- Carries the motor and first gear axle of a valve actuator, and holds the worm's front bearing in its bore.
- Datum: the worm's axis. In line from it lie the second axle at 30.4 mm, the first at 58.4 and the motor at 86.4.
- Housing: a flat wall with M5 threads 22 mm either side of that line, at 36 mm towards the motor and 2 mm the other way. It holds the second axle and a dowel, both 4 mm; the dowel is at 17 mm, 21 mm below the line as seen from the gears with the motor on the left.
- Motor: 60 mm, 950 g, 20 mm spigot, four M4 threads on 48 mm.
- First axle: a 4 mm pin, fixed in this part; the gear cover steadies its far end. Its 47.4 mm gear turns 0.9 mm in front.
- Worm: 12 mm shaft. A 22 × 32 mm shim pushes forwards with 5 kN, 8.4 kN at a stall.
- Dry, greased room. 3,000 a year.

One plate holds motor and first axle, so their gear distance depends on a single part. It is laser cut from 5 mm S355. A laser edge is too rough to place gears, so the spigot hole and pin holes are finished by reaming or milling in one holding.

The second axle and the dowel enter 4.03 mm holes and place the plate on the housing. The first axle is pressed into a 3.98 mm hole.

The first gear sweeps over two of the motor's screws with only 0.9 mm to spare, so all four are countersunk.

A 14 mm hole clears the worm's shaft. The metal round it backs the shim, and the plate ends 18 mm past the worm's axis to cover it fully. Two of the M5 screws stand beside the worm, where the 5 kN arrives. Aluminium of this thickness would bend about three times as far under that thrust.

Zinc keeps off rust.

The model, in build123d:

```python
"""Motor plate. The worm's axis stands at x = 40, y = 0, and the motor lies towards -x. The back rests on the housing at z = 0; +z points forwards, to the gears."""

from math import cos, radians, sin
from build123d import *

CUT = Mode.SUBTRACT
CLEAR = {2: 2.4, 3: 3.4, 4: 4.5, 5: 5.5, 6: 6.6, 8: 9}
EASY, TIGHT = 0.03, 0.02  # reamed over and under size, for bought pins and ground journals
CENTRE = [(0, 0)]


def polar(r, angle, x=0):
    return (x + r * cos(radians(angle)), r * sin(radians(angle)))


def bolt_circle(d, count, start=0, x=0):
    return [polar(d / 2, start + 360 * k / count, x) for k in range(count)]


def corners(w, h, x=0, y=0):
    return [(x + i * w / 2, y + j * h / 2) for i, j in ((-1, -1), (1, -1), (1, 1), (-1, 1))]


MODULE = 0.8
PINION = 12
WHEEL = 58
DRIVE_GEAR = 64
WORM_MODULE = 2
WORM_TEETH = 28
WORM_D = 24
WORM_X = (WORM_D + WORM_MODULE * WORM_TEETH) / 2
SECOND_X = WORM_X - MODULE * (PINION + DRIVE_GEAR) / 2
FIRST_X = SECOND_X - MODULE * (PINION + WHEEL) / 2
MOTOR_X = FIRST_X - MODULE * (PINION + WHEEL) / 2
AXLE_D, AXLES = 4, [(FIRST_X, 0), (SECOND_X, 0)]
JOURNAL_D = 12
MOTOR_D = 60
MOTOR_SPIGOT = 20
PLATE_T = 5
PLATE_W = 56
PLATE_END = 58
MOTOR_SCREWS, PLATE_SCREWS, PLATE_DOWEL = bolt_circle(48, 4, 45), corners(38, 44, 23), [(23, -21)]


def level(z, x=0, y=0):
    return Plane((x, y, z), (1, 0, 0), (0, 0, 1))


def rounds(plane, places, d, length, mode=Mode.ADD):
    with BuildSketch(plane) as circles:
        with Locations(*places):
            Circle(d / 2)
    extrude(circles.sketch, length, mode=mode)


def holes(plane, places, d, depth):
    rounds(plane, places, d, -depth, CUT)


def oblong(w, h, r, arch=0):
    """A rectangle with round corners; arch bows its two long sides."""
    with BuildSketch() as outline:
        if arch:
            with BuildLine():
                for s in (-1, 1):
                    ThreePointArc((s * w / 2, s * h / 2), (0, s * (h / 2 + arch)), (-s * w / 2, s * h / 2))
                    Line((-s * w / 2, s * h / 2), (-s * w / 2, -s * h / 2))
            make_face()
            fillet(outline.vertices(), r)
        else:
            RectangleRounded(w, h, r)
    return outline.sketch


def plate_blank():
    with BuildPart() as plate:
        extrude(level(0, (MOTOR_X + PLATE_END) / 2) * oblong(PLATE_END - MOTOR_X, PLATE_W, 3), PLATE_T)
        rounds(level(0, MOTOR_X), CENTRE, MOTOR_D + 4, PLATE_T)
        holes(level(PLATE_T, WORM_X), CENTRE, JOURNAL_D + 2, PLATE_T)  # round it, the shim holds the bearing's outer ring
        holes(level(PLATE_T), PLATE_SCREWS, CLEAR[5], PLATE_T)
    return plate.part


with BuildPart() as plate:
    add(plate_blank())
    holes(level(PLATE_T, MOTOR_X), CENTRE, MOTOR_SPIGOT, PLATE_T)
    holes(level(PLATE_T, FIRST_X), CENTRE, AXLE_D - TIGHT, PLATE_T)
    holes(level(PLATE_T), AXLES[1:] + PLATE_DOWEL, AXLE_D + EASY, PLATE_T)  # they place the plate, and the two axles place the cover
    with Locations(level(PLATE_T, MOTOR_X)), Locations(*MOTOR_SCREWS):
        CounterSinkHole(CLEAR[4] / 2, 4.5, counter_sink_angle=90)

result = plate.part
```
